At the front of each rubber track a free wheel turns the belt round and takes its tension. In the worst case the belt pulls with 2,470 N and wraps 126°, which puts 4.4 kN on the axle.

All widths are from the wheel's middle plane. The belt has drive holes out to 9 mm and two rows of guide horns, 28 mm tall. Their outer faces are at 22.8 mm at the foot and 20.5 mm at the tip. Outside them the band is unbroken.

The wheel turns on a fixed 20 mm axle with two 6204 bearings (47 x 14 mm), each behind a 47 x 7 mm seal. A 26 mm spacer separates the inner rings. The fork's arms are at 43.6 mm, and its back wall is 84.6 mm behind the axis. Expect mud and grit. 400 a year.

The tension should go into unbroken band, so the wheel has two treads outside the horns, from 24.5 to 41.5 mm. After the edge chamfers 32 mm bears in all. At 140 mm diameter the pressure is 2,470 / (70 x 32) = 1.1 MPa, and the rim stays 14.6 mm clear of the fork's back.

The horns pass through the groove between the treads, with about 1.5 mm beside their tips and 11 mm below them. Beside the fork's arms 2 mm remains.

This shape suits grey iron, sand cast with one core through the hub and a ring core for the groove. The webs are 7 to 8 mm thick, much like the 8 mm rims, so they cool together. Only treads, hub faces and bearing seats are turned.

The seats are slightly under 47 mm, because the outer rings turn under the load and must not creep. Their shoulders are 25.5 mm apart: with the 26 mm spacer, clamping the axle can't squeeze the balls.

The model, in CadQuery:

```python
"""Idler."""

from math import dist
import cadquery as cq

IDLER_R = 70
BEARING_D = 47
SEAT_D = BEARING_D - 0.02
SEAT_Z = 13
SEAT_FLOAT = 0.5  # one bearing is pressed to its shoulder, the other to the inner spacer and so far short of its own: the nuts never load the balls
HUB_R, HUB_HALF, CORE_R, LEAD_IN = 31, 35, 20, 1
SHOULDER_Z = SEAT_Z - SEAT_FLOAT / 2
WHEEL_HALF, TREAD_IN, WAIST_HALF, RIM_T, WEB_Z, CAST_R = 41.5, 24.5, 21, 8, 29, 3  # the treads run on the unbroken band outside the horns


def section(points, rounds=(), radius=CAST_R):
    """A half section (r, z) to revolve about Z; the corners listed in rounds are filleted."""
    half = cq.Wire.makePolygon([cq.Vector(x, 0, z) for x, z in points], close=True)
    if rounds:
        corners = [v for v in half.Vertices() if any(dist((v.X, v.Z), p) < 1e-6 for p in rounds)]
        half = half.fillet2D(radius, corners)
    return half


def mirrored(points):
    """Points of an upper half, and back along the lower."""
    return points + [(r, -z) for r, z in reversed(points)]


HUB = [(CORE_R, SHOULDER_Z), (SEAT_D / 2, SHOULDER_Z), (SEAT_D / 2, HUB_HALF - LEAD_IN), (SEAT_D / 2 + LEAD_IN, HUB_HALF), (HUB_R, HUB_HALF)]
r = IDLER_R

dish = [(HUB_R + 2, WEB_Z), (r - RIM_T - 1, WEB_Z + 2)]
rim = [(r - RIM_T, WHEEL_HALF), (r - 1, WHEEL_HALF), (r, WHEEL_HALF - 1), (r, TREAD_IN)]
waist = [(HUB_R, WAIST_HALF)]
wheel = (
    cq.Workplane("XZ")
    .add(section(mirrored(HUB + dish + rim + waist), mirrored(dish + waist)))
    .toPending()
    .revolve(360, (0, 0, 0), (0, 1, 0))
)

result = wheel
```
